A spring balancer helps to lift a robot's lower arm. Its lower end pivots above the shoulder housing, between two of these parts. Sizes are from the shoulder axis, x backward and y up.

- Pivot at x 22, y 320 mm, on a 25 mm pin that grips 80 mm over both parts.
- 50 mm clear between the two, for the balancer's eye of 42 mm radius. A 30 mm round stay ties the two together at x 5, y 240 mm.
- Stands on the flat top of the housing, a steel weldment; the top falls from y 217 at x −85 to y 85 at x 307.
- The pull turns from 0.7 kN upward, with the arm upright, to 3.7 kN forward at full lean, and reaches 4.2 kN in an overrun. The two share it.
- Abrasive dust.
- 80 a year.

The housing is a weldment, so this is a plate welded to its top: S355, laser-cut with a sloping foot to match. The pin's 80 mm grip less the 50 mm gap leaves 15 mm for each plate.

The worst pull is forward and tries to lift the rear of the foot. The foot therefore runs 88 mm behind the pivot and 54 mm ahead of it. Half of 4.2 kN, 139 mm above the housing, is 292 N m; on a root 150 mm long and 15 mm thick that is about 5 MPa.

The head has a radius of 46 mm, which leaves 33.5 mm round the hole. Straight sides run from it to the ends of the foot. Welding would pull two finished holes out of line, so the laser cuts each to 23 mm only, and the pair is bored and reamed together afterwards to the 25 mm that the program draws.

CAD program (OpenSCAD, mm):

```openscad
// Balancer lug.

$fn = 96;
eps = 0.01;

HOUSING_TOP = [[307, 85], [-85, 217]];
LUG_T = 15;
PIN_D = 25;
BALANCER_PIN = [22, 320];

radius = 46;
left = -32;
right = 110;

function housing_top(x) =
    let (p1 = HOUSING_TOP[0], p0 = HOUSING_TOP[1])
    p0.y + (x - p0.x) * (p1.y - p0.y) / (p1.x - p0.x);

module outline() {
    hull() {
        polygon([[left, housing_top(left)], [right, housing_top(right)], BALANCER_PIN]);
        translate(BALANCER_PIN) circle(radius);
    }
}

difference() {
    linear_extrude(LUG_T) outline();
    translate([BALANCER_PIN.x, BALANCER_PIN.y, -eps])
        cylinder(d = PIN_D, h = LUG_T + 2 * eps);
}
```
